Where a survey drone's floor ends towards the tail, a cross frame must carry that end and steady the rear landing leg. Take the floor's underside at the centre line as datum. The floor is 4 mm thick and reaches 54 mm to each side. The hull's inside lies 95 mm out at its widest, 71 mm up, and its keel is 20 mm down. Hatch sills run along the hull from 65 mm up. Just inside them, the closed hatch's fingers hang over the frame, down to 59.25 mm up. The leg's tongue, 18 × 6 mm, passes through with its middle 7 mm down. In a drifting landing it presses down with 270 N. Motor and antenna leads run aft above the floor, and equipment is lifted out from above. Yearly need: 40.

Leads and equipment need the middle open, so this is a U of 4 mm birch plywood, cut by laser and bonded to hull and floor. Its cheeks end 59 mm up, 6 mm below the hatch sills but only 0.25 mm below the hatch's fingers. Try the hatch on, and file the cheeks' tops where a finger touches. The opening is 108 mm wide at the floor and 140 mm wide above it.

The tight place is under the floor, where the web is only 15 mm high. The tongue's slot, 18.2 × 6.2 mm, leaves 3.8 mm above it, backed by the bonded floor, and about 5.2 mm below. That lower strip takes the load. As a short beam fixed at both ends it sees 270 × 18.2 / 8 = 614 N mm, or 34 MPa. Plywood should carry this along its face grain, so the grain must run across the aircraft. The margin is small, and I'd proof-load the first one. The lower edge stays flat over the keel, so water can drain past.

CAD program (OpenSCAD, mm):

```openscad
// Avionics frame, lying flat: x runs across the aircraft and y up, with the floor's underside at y = 194; z = 0 is the middle of the plywood.

$fn = 192;
eps = 0.01;

HULL_WALL = 1.7;
GLUE = 0.1;
BOND = 0.18;
WAIST = 265;
// place along the aircraft, half width, bottom, top, height of the widest line, fullness
FUSELAGE = [
    [-828, 0, 254, 254, 254, 2], [-820, 25, 235, 272, 255, 2],
    [-785, 49, 216, 288, 260, 2.2], [-735, 66, 204, 303, WAIST, 2.5],
    [-650, 87, 190, 323, WAIST, 2.7], [-530, 109, 176, 340, WAIST, 2.7],
    [-380, 124, 163, 352, WAIST, 2.6], [-220, 133, 157, 359, WAIST, 2.5],
    [0, 134, 156, 359, WAIST, 2.5], [230, 125, 161, 349, WAIST, 2.5],
    [400, 109, 168, 337, WAIST, 2.4], [550, 90, 175, 324, WAIST, 2.2],
    [705, 70, 184, 310, WAIST, 2.1], [895, 51, 197, 296, 255, 2],
    [1050, 40, 206, 286, 248, 2], [1176, 33, 213, 279, 246, 2]
];
NOSE_Y = FUSELAGE[0][0];
DRAFT = 0.03;
PLY = 4;
AVIONICS_Y = 498;
REAR_LEG_Y = 570;
FLOOR_Z = 198;
FLOOR_TAIL_HALF = 54;
SIDE_HALF = 70;
SIDE_Z = 212;
LEG_PLATE = 6;  // thickness
LEG_PLATE_RISE = 8;
LEG_TONGUE = 18;  // width

top = WAIST - 12;
sill = FLOOR_Z - PLY - GLUE;

function key(y) = sqrt(max(y - NOSE_Y, 0));

function rate(k, i) =
    (FUSELAGE[k + 1][i] - FUSELAGE[k][i]) / (key(FUSELAGE[k + 1][0]) - key(FUSELAGE[k][0]));

function slope(k, i) =
    k == 0 ? rate(0, i) :
    k == len(FUSELAGE) - 1 ? rate(k - 1, i) :
    let (p = rate(k - 1, i), q = rate(k, i))
    p * q > 0 ? 2 * p * q / (p + q) : 0;

// The row at a place between rows, on curves that never overshoot.
function station(y) =
    let (
        k = max([for (j = [0 : len(FUSELAGE) - 2]) if (key(FUSELAGE[j][0]) <= key(y)) j]),
        x0 = key(FUSELAGE[k][0]),
        h = key(FUSELAGE[k + 1][0]) - x0,
        t = (key(y) - x0) / h
    )
    [for (i = [1 : 5])
        (1 + 2 * t) * pow(1 - t, 2) * FUSELAGE[k][i]
        + t * pow(1 - t, 2) * h * slope(k, i)
        + t * t * (3 - 2 * t) * FUSELAGE[k + 1][i]
        + t * t * (t - 1) * h * slope(k + 1, i)];

function arch_point(wide, high, full, angle) =
    let (
        r = pow(pow(abs(cos(angle)), full) + pow(abs(sin(angle)), full), -1 / full),
        rise = high * r * sin(angle)
    )
    [(wide - DRAFT * abs(rise)) * r * cos(angle), rise];

// The hull's section below its widest line, set in from the skin.
module lower_girth(y, inset) {
    row = station(y);
    rates = (station(y + 0.1) - station(y - 0.1)) * 5;
    wide = row[0] - inset * norm([1, rates[0]]);
    high = row[1] - row[3] + inset * norm([1, rates[1]]);
    translate([0, row[3]])
        polygon([for (k = [0 : $fn]) arch_point(wide, high, row[4], 180 - 180 * k / $fn)]);
}

// Bears on the hull's bilges; flats at the keel and the waist leave room for water and wires.
module frame_outline() {
    y = AVIONICS_Y + PLY / 2;  // the frame's narrow side
    row = station(y);
    half = row[0] - HULL_WALL - 3.5;
    keel = row[1] + HULL_WALL + 4.5;
    intersection() {
        lower_girth(y, HULL_WALL + BOND);
        translate([-half, keel]) square([2 * half, top - keel]);
    }
}

module open_frame() {
    difference() {
        frame_outline();

        // floor and side walls
        translate([-FLOOR_TAIL_HALF - GLUE, sill])
            square([2 * (FLOOR_TAIL_HALF + GLUE), top - sill + eps]);
        translate([-SIDE_HALF - GLUE, SIDE_Z - GLUE])
            square([2 * (SIDE_HALF + GLUE), top - SIDE_Z + GLUE + eps]);

        // slot for the leg plate's tongue
        translate([0, round(station(REAR_LEG_Y)[1]) + LEG_PLATE_RISE + LEG_PLATE / 2])
            square([LEG_TONGUE + 2 * GLUE, LEG_PLATE + 2 * GLUE], center = true);
    }
}

linear_extrude(PLY, center = true) open_frame();
```
